This part closes the palm side of a robot hand and is the surface that objects are gripped against. Datum: wrist-face centre; x to the little finger, y out of the palm, z to the fingertips.

It meets the metal back shell along both edges of the palm, which is 80 mm wide at the knuckles and runs down to a 48 mm wrist ring, 10.5 mm high. The shell offers M1.6 threads in tabs at z 80.6 on both edges, and at z 19.7, two on the thumb edge and one on the other. The frame inside has one more at x 1, z 85. Its firm faces lie at y 12.1 (x −28), 16.1 (x −6 to 11) and 14.1 (x 26).

The thumb's root is already in place when this part goes on. It swings through the thumb edge and needs z 22 to 59 clear, in to x −9. The grip presses with 40 N around z 62. Indoor use; 200 a year.

The shape wraps round both edges, has ribs inside and out, and must spring open to pass the thumb's root. A mould for that would need slides, which 200 a year don't repay, and milled metal wouldn't spring. I print it in PA12 powder and spray on a soft-touch coat for grip.

The wall is 1.5 mm, except over the shell's tabs. By itself it would give under 40 N, so five inner ribs, also 1.5 mm thick, run back to the frame's firm faces and prop it there. Outside, ten arched bands 2.2 mm wide and 0.8 mm high, at 7 mm pitch, give objects an edge to hold on.

The window for the thumb runs from z 21.6 to 60 and in to x −8, with corners of 2 mm radius below and 3 mm above. Radii of 4 and 10 mm would stay out of the thumb's path, but reach 0.7 and 2.7 mm into the corners of the field to be kept clear. A gap of 0.3 mm along the seams, measured in y, takes up the tolerance of printing; it narrows to 0.2 mm where the thumb's seam slants. All six screws are countersunk, so that nothing catches on them. At z 19.7 the skin slopes and the tabs' faces don't: with the skin alone, the heads' lower rims on the thumb edge would stand about 0.6 mm proud, and the wall over the tabs would thin to about 0.2 mm at the lower corners, where powder printing needs about 0.8 mm. So a flat pad on each edge brings the wall out to the heads. It leaves 1.45 mm over the tabs, and about 0.8 mm at the seam. On the thumb edge it ends below the window.

The pads stand up to 1.3 mm proud of the skin at their lower edge, where a 45° bevel leads into them. At the seam their ends still make a ledge over the shell, up to 0.9 mm high on the thumb edge and 0.4 mm on the other, which cloth can catch on. A lower one would be too thin to print.

CAD program (CadQuery, mm):

```python
"""Palm cover. One wall round the palm and both edges, with the window that the thumb's root swings in."""

import math
import cadquery as cq

FAR = 120  # a cut that runs right through
SKIN_ROWS = [
    (0, 23.9, 23.9, 23.9, 23.9, 2, 2, 2), (5, 23.9, 23.9, 23.9, 23.9, 2, 2, 2), (11, 23.9, 23.9, 23.9, 23.9, 2, 2, 2), (20, 25.6, 24.5, 23.3, 24, 2, 2, 2.1),
    (31, 29.6, 27, 21.7, 23.8, 2, 2.3, 2.5), (42, 34.2, 30.5, 20.1, 23.4, 2.1, 2.6, 3.1), (54, 38, 35, 18.9, 22.6, 2.1, 2.8, 3.9), (66, 39.7, 38, 17.3, 21.8, 2.1, 3, 4.6),
    (80, 40, 39.6, 15.7, 21.2, 2.1, 3.1, 4.8), (94, 40, 40, 14.5, 20.6, 2.2, 3.2, 4.8), (108, 40, 40, 13.7, 20, 2.2, 3.2, 4.8),
]
COVER_WALL = 1.5
SEAM_GAP = 0.3
RIM = 0.8
LUG_WIDE = 4.2
LUG_END = 2.2
WRIST_HIGH = 10.5
THUMB_SEAM = [(-2.5, 110), (-2.7, 81), (-4.2, 65), (-7.8, 58.4), (-12.2, 52), (-14.3, 43), (-13.8, 34), (-10.6, 26.5), (-5.8, 21), (-4.6, 15), (-4, 12)]
LITTLE_SEAM = [(-0.5, 110), (-1, 70), (-3, 45), (-4.5, 22), (-4.6, 16), (-4, 12)]
SHELL_TOP = [(-42, 100.5), (-35, 102), (-24, 104.4), (-12, 105.9), (0, 106.4), (16, 105.6), (32, 103.8), (42, 102.6)]
COVER_TOP = [(-42, 92.5), (-28, 93), (-10, 94.5), (4, 94.3), (15, 92.2), (26, 88.8), (35, 87.4), (42, 87.6)]
COVER_CHEEK = [(1, 0), (4.5, -1.8), (7.3, -5.4), (9.5, -10), (14, -17)]  # the side walls' fall toward the palm
COVER_SIDE, COVER_BLEND = 30, 3
NOTCH_SIDE, NOTCH_BACK, NOTCH_BOTTOM, NOTCH_TOP = -8, 3.9, 21.6, 60
PALM_PROPS = [(-28, 76, 90, 12.1), (-6, 54, 76, 16.1), (2.5, 54, 76, 16.1), (11, 48, 76, 16.1), (26, 76, 85, 14.1)]  # x, heights and foot of the ribs that prop the cover on the chassis
SIDE_SCREWS = [(-1, 0.2, 80.6), (1, 3, 80.6), (-1, -2, 19.7), (1, -1, 19.7), (-1, 2.4, 19.7)]  # side, y, z
LOW_PADS = [(-1, [(-6.5, 14), (7.7, 14), (7.7, 27), (-8.7, 27)]), (1, [(-6.8, 14), (4.4, 14), (4.4, 27), (-6.8, 27)])]  # side, and the corners (y, z) of the pad's foot
PAD_BEVEL = 3  # it reaches down into the skin all round
TOP_SCREW, TOP_BOSS = (1, 85), 2.5
RIB_FIRST, RIB_PITCH, RIB_WIDE, RIB_HIGH = 89.2, 7, 2.2, 0.8
RIB_ENDS = [(-37.5, 36.5), (-37.5, 36), (-37.5, 34.5), (-37.5, 32.5), (-8.5, 30.5), (-7, 27.5), (-6, 24.5), (-5, 22), (-4.5, 19.5), (-4.5, 17)]
SINK = 3.6
CLEAR = {1.6: 1.8, 2: 2.2, 2.5: 2.7}


def section(z, left, right, back, palm, fullness, middle=0):
    """A rounded outline at height z. Fullness, for each quarter from +x round by +y: 2 is an ellipse, 5 nearly square."""
    points = []
    for k in range(32):
        c, s = math.sin(math.tau * k / 32), -math.cos(math.tau * k / 32)
        n = fullness[(k // 8 - 1) % 4]
        r = (abs(c) ** n + abs(s) ** n) ** (-1 / n)
        points.append(cq.Vector((right if c > 0 else left) * r * c, middle + (palm if s > 0 else back) * r * s, z))
    return cq.Wire.assembleEdges([cq.Edge.makeSpline(points, periodic=True, parameters=list(range(33)))])


def palm_loft(rows):
    return cq.Solid.makeLoft([section(z, *reach, (palm, palm, thumb, little)) for z, *reach, little, thumb, palm in rows])


def inset(rows, wall):
    return [(z, *(r - wall for r in reach), little, thumb, palm) for z, *reach, little, thumb, palm in rows]


def skin(wall=0.0):
    """The palm's outer body, or what lies one wall inside it."""
    return cq.Workplane(obj=palm_loft(inset(SKIN_ROWS, wall)))


def between(rows, z, column):
    """A size of the rows at height z."""
    a, b = next((a, b) for a, b in zip(rows, rows[1:]) if z <= b[0])
    return a[column] + (b[column] - a[column]) * (z - a[0]) / (b[0] - a[0])


def box(x, y, z):
    """A block between two values of x, of y and of z."""
    return cq.Workplane(origin=(x[0], y[0], z[0])).box(x[1] - x[0], y[1] - y[0], z[1] - z[0], centered=False)


def curve_region(plane, points, *corners):
    """What a curve through points encloses with some corners."""
    return plane.spline(points).polyline(corners, includeCurrent=True).close()


def back_region(gap=0.0):
    """All that lies behind the two seams, and the wrist's ring."""
    halves = []
    for seam, x in ((THUMB_SEAM, -FAR), (LITTLE_SEAM, 0)):
        points = [(y + gap, z) for y, z in seam]
        foot = (points[-1][0] + 2, WRIST_HIGH + gap)
        plane = cq.Workplane("YZ", origin=(x, 0, 0))
        halves.append(curve_region(plane, points, foot, (FAR, foot[1]), (FAR, -1), (-FAR, -1), (-FAR, points[0][1])).extrude(FAR))
    return halves


def lug_face(side, z):
    return between(SKIN_ROWS, z, 1 if side < 0 else 2) - COVER_WALL + 0.1


def lugs(play=0.0, beside=0.0, beyond=0.0):
    half = LUG_WIDE / 2 + beside
    return [box(sorted((side * (lug_face(side, z) - 5), side * (lug_face(side, z) + play))), (-8, y + LUG_END + beyond), (z - half, z + half)) for side, y, z in SIDE_SCREWS]


def side_screw_places():
    return [cq.Plane((side * (lug_face(side, z) + COVER_WALL), y, z), (0, 0, 1), (side, 0, 0)) for side, y, z in SIDE_SCREWS]


def low_pad(side, foot):
    """A bevelled pad, level with the heads of the low screws, where the skin falls away from them."""
    level = lug_face(side, SIDE_SCREWS[-1][2]) + COVER_WALL
    return (
        cq.Workplane("YZ", origin=(side * (level - PAD_BEVEL - 1), 0, 0))
        .polyline(foot).close()
        .extrude(side * (PAD_BEVEL + 1))
        .faces("<X" if side < 0 else ">X").edges().chamfer(PAD_BEVEL)
    )


def top_screw_place():
    return cq.Plane((TOP_SCREW[0], between(SKIN_ROWS, TOP_SCREW[1], 4), TOP_SCREW[1]), (1, 0, 0), (0, 1, 0))


def palm_ribs():
    """Flat bands with round ends that arch over the palm, the lower ones more tightly."""
    ribs = cq.Workplane()
    for k, (start, end) in enumerate(RIB_ENDS):
        xs = [start + RIB_WIDE / 2 + (end - start - RIB_WIDE) * i / 5 for i in range(6)]
        line = cq.Edge.makeSpline([cq.Vector(x, RIB_FIRST - k * RIB_PITCH - x**2 / (700 if x < 0 else 280 - 18 * k), 0) for x in xs])
        first, middle, last = (line.paramAt(d) for d in (0, 0.5, 1))
        path = cq.Wire.assembleEdges([line.trim(first, middle), line.trim(middle, last)])
        band = cq.Workplane().newObject(path.offset2D(RIB_WIDE / 2)).toPending().extrude(8 - FAR)
        band = band.rotate((0, 0, 0), (1, 0, 0), 90).translate((0, 8, 0))
        ribs = ribs.union(band) if k else band
    return ribs.intersect(skin(-RIB_HIGH)).cut(skin(COVER_WALL / 2))


notch = (
    box((-FAR, NOTCH_SIDE), (NOTCH_BACK, FAR), (NOTCH_BOTTOM, NOTCH_TOP))
    .edges("|Y").edges(">X and <Z").fillet(2)
    .edges("|Y").edges(">X and >Z").fillet(3)  # rounder corners would reach into the thumb's field
)

above = curve_region(cq.Workplane("XZ", origin=(0, FAR, 0)), COVER_TOP, (COVER_TOP[-1][0], FAR), (COVER_TOP[0][0], FAR)).extrude(2 * FAR)
for x, high in ((-FAR, SHELL_TOP[0][1] + 0.4), (COVER_SIDE, SHELL_TOP[-1][1] + 0.2)):
    fall = [(y, high + dz) for y, dz in COVER_CHEEK]
    cheek = curve_region(cq.Workplane("YZ", origin=(x, 0, 0)), fall, (fall[-1][0], 0), (-20, 0), (-20, high))
    above = above.cut(cheek.extrude(FAR - COVER_SIDE))

room = skin(COVER_WALL).cut(cq.Workplane(top_screw_place()).workplane(offset=-TOP_BOSS).circle(3).extrude(5))
for x, low, high, foot in PALM_PROPS:
    room = room.cut(box((x - COVER_WALL / 2, x + COVER_WALL / 2), (foot, FAR), (low, high)))

cover = skin().cut(above)
cover = (
    cover.edges()
    .filter(lambda e: e.BoundingBox().ylen < 0.6 and e.Center().y > 0 and abs(e.Center().x) > COVER_SIDE + 1)
    .fillet(COVER_BLEND)
)
cover = (
    cover.faces().sort(lambda f: f.Area())[-1].edges()
    .filter(lambda e: e.BoundingBox().zmin > NOTCH_TOP and e.BoundingBox().ymax > 0)
    .fillet(RIM)
)
for side, foot in LOW_PADS:  # before the cuts, which trim them at the seams and the window
    cover = cover.union(low_pad(side, foot))
for cut in (room, *back_region(SEAM_GAP), *lugs(0.05, 0.7, SEAM_GAP), notch):
    cover = cover.cut(cut)
cover = cover.union(palm_ribs())

# a countersunk screw's hole, with room for the head above it
hole, head = CLEAR[1.6] / 2, SINK / 2
screw = (
    cq.Workplane("XZ")
    .polyline([(0, -3), (hole, -3), (hole, hole - head), (head, 0), (head, 3), (0, 3)]).close()
    .revolve(360, (0, 0, 0), (0, 1, 0))
)
for place in (*side_screw_places(), top_screw_place()):
    cover = cover.cut(cq.Workplane(obj=screw.val().moved(place.location)))

result = cover
```
